Please design the rear wall of a box that houses a 2,000 V pulse coil. It also carries the coil's signal socket. The coil's axis is upright, and the walls and steel posts must not form a closed metal ring round it.

Take the deck's top and the box's centreline as datum. The wall stands between side panels 288 mm apart, and between the deck and a top plate 117 mm above it. It lies on two welded posts with M6 nuts at ±131 mm, 50 mm up; these may be 0.7 mm off place.

The socket sits 105 mm from the centreline, on the left seen from outside, and 70 mm up. Its M16 thread comes through from inside and is 11 mm long, with a sharp-edged flat 6.7 mm above its centre. An earth tag 0.8 mm thick lies under its inner flange, and a 3 mm nut goes on outside at 2 N m. The socket must not turn, or its leads twist. It must come out inward, still wired, when a coil is changed.

Dew may form inside. Yearly need: 40.

The socket decides most of this panel. Its thread is 11 mm long, and the tag and nut take 3.8 mm, so the wall may be 7.2 mm thick at most. I use 6 mm sheet, which leaves 1.2 mm of thread beyond the nut.

The sheet is phenolic laminate, because a metal wall would help to close a turn round the coil through the posts. It is routed to shape, which needs no tooling for 40 a year.

The socket's hole is 16.5 mm in diameter with a flat on top, 7 mm above the centre. That gives the thread 0.25 mm all round and its flat 0.3 mm, so the socket slides in and out but can't turn with its nut. The ends of the flat have a 4 mm radius for the router's cutter, and the thread's sharp corners just clear it.

The outline is 287 x 116 mm, which leaves 0.5 mm to each neighbour. The two screw holes are 7.5 mm, so an M6 screw can move 0.75 mm each way to find its nut in a welded post.

CAD program (FreeCAD, mm):

```python
"""Rear panel, drawn as seen from inside the box: z = 0 is its outer face, y = 0 the deck's top.
The flat in the socket's hole keeps it from turning and twisting its leads."""

import math

import FreeCAD as App
import Part
from FreeCAD import Vector

CLEAR = {4: 4.5, 5: 5.5, 6: 7.5, 8: 9, 10: 11}  # M6 wide, for a welded frame
PANEL_T = 6
PANEL_GAP = 0.5
FRAME_W = 288
FRAME_H = 117
PANEL_SCREW_IN, PANEL_SCREW_H = 13, 50
SOCKET_X, SOCKET_H, SOCKET_HOLE, SOCKET_HOLE_FLAT, SOCKET_HOLE_R = 105, 70, 16.5, 7, 4  # D-hole for the signal socket
END_PANEL_W, PANEL_H = FRAME_W - 2 * PANEL_GAP, FRAME_H - 2 * PANEL_GAP
SIDES = (-1, 1)
END_PANEL_HOLES = [(i * (FRAME_W / 2 - PANEL_SCREW_IN), PANEL_SCREW_H) for i in SIDES]


def holes(d, points):
    return [Part.makeCylinder(d / 2, PANEL_T, Vector(x, y, 0)) for x, y in points]


def arc(x, y, r, start, end):
    circle = Part.Circle(Vector(x, y, 0), Vector(0, 0, 1), r)
    return Part.ArcOfCircle(circle, start, end).toShape()


# The corner arcs touch both the flat and the inside of the round
corner_y = SOCKET_HOLE_FLAT - SOCKET_HOLE_R
corner_x = math.sqrt((SOCKET_HOLE / 2 - SOCKET_HOLE_R) ** 2 - corner_y ** 2)
a = math.atan2(corner_y, corner_x)
seat = Part.Wire([
    arc(corner_x, corner_y, SOCKET_HOLE_R, a, math.pi / 2),
    Part.LineSegment(Vector(corner_x, SOCKET_HOLE_FLAT, 0), Vector(-corner_x, SOCKET_HOLE_FLAT, 0)).toShape(),
    arc(-corner_x, corner_y, SOCKET_HOLE_R, math.pi / 2, math.pi - a),
    arc(0, 0, SOCKET_HOLE / 2, math.pi - a, 2 * math.pi + a),
])
socket_hole = Part.Face(seat).extrude(Vector(0, 0, PANEL_T)).translated(Vector(SOCKET_X, SOCKET_H, 0))

panel = Part.makeBox(END_PANEL_W, PANEL_H, PANEL_T, Vector(-END_PANEL_W / 2, PANEL_GAP, 0))
for hole in holes(CLEAR[6], END_PANEL_HOLES) + [socket_hole]:
    panel = panel.cut(hole)

result = panel
Part.show(result)
```
